On the roof of our dredging robot a 273 x 6 steel elbow ends with its axis level, and a DN250 suction hose bolts on there. I need the flange for the elbow. The hose end is drilled to EN 1092-1 PN10: 395 outside, twelve M20 bolts in 22 mm holes on 350, its own flange 20 thick.

The crown of this joint is the highest point of the inlet, so air collects there as the robot goes under. A small check valve has to let it out: M12 x 1.5, 10 of thread, 17 across flats, with a bonded seal that needs a flat seat. It must reach the bore without meeting a bolt. A blocked mouth makes the hose pull with 2.5 kN. Brackish water, 12 robots a year, one flange each.

Outline and drilling follow the standard: 395 outside, twelve 22 mm holes on 350. The bore is 261, flush with the inside of the elbow, so nothing catches there. The holes straddle the crown, 15° to each side, which leaves the metal at the top free for the vent.

The vent enters from the rim. A flat cut 1 mm deep there is about 40 wide, enough for the seal and a 17 mm hexagon. Below it come 15 mm of M12 thread and a 10.5 mm passage drilled 80 deep, which is sure to break through the 66 mm of metal to the bore. The nearest bolt holes start 34 from its axis.

A thickness of 20 is less than the standard's 26, but enough for the low pressure here, and leaves 4 mm of steel on each side of the thread. The blank is laser-cut from S235, which welds readily to the elbow. The flat is then milled, as a laser-cut edge is too rough for the seal, and the vent is drilled and tapped.

The part in CadQuery (millimetres):

```python
"""Inlet flange. Its crown, toward -x, is the highest point of the bin's inlet, and is drilled for a vent"""

import cadquery as cq

CREST_VENT_D = 12
DN250 = (395, 350, 12, 273)
FLANGE_T, FLANGE_HOLE, PIPE_WALL = 20, 22, 6


def make_flange(size, thickness=FLANGE_T):
    outside, circle, count, pipe_d = size
    return (
        cq.Workplane("XY")
        .circle(outside / 2)
        .circle(pipe_d / 2 - PIPE_WALL)
        .polarArray(circle / 2, 180 / count, 360, count)
        .circle(FLANGE_HOLE / 2)
        .extrude(thickness / 2, both=True)
    )


CREST_VENT, CREST_VENT_DEPTHS = (1 - DN250[0] / 2, 0, 0), (15, 80)  # thread, passage

crest = cq.Workplane("YZ", origin=CREST_VENT)

flange = (
    make_flange(DN250)
    .cut(crest.rect(DN250[0], 2 * FLANGE_T).extrude(-FLANGE_T))
    .cut(crest.circle(CREST_VENT_D / 2).extrude(CREST_VENT_DEPTHS[0]))
    .cut(crest.circle((CREST_VENT_D - 1.5) / 2).extrude(CREST_VENT_DEPTHS[1]))
)

result = flange
```
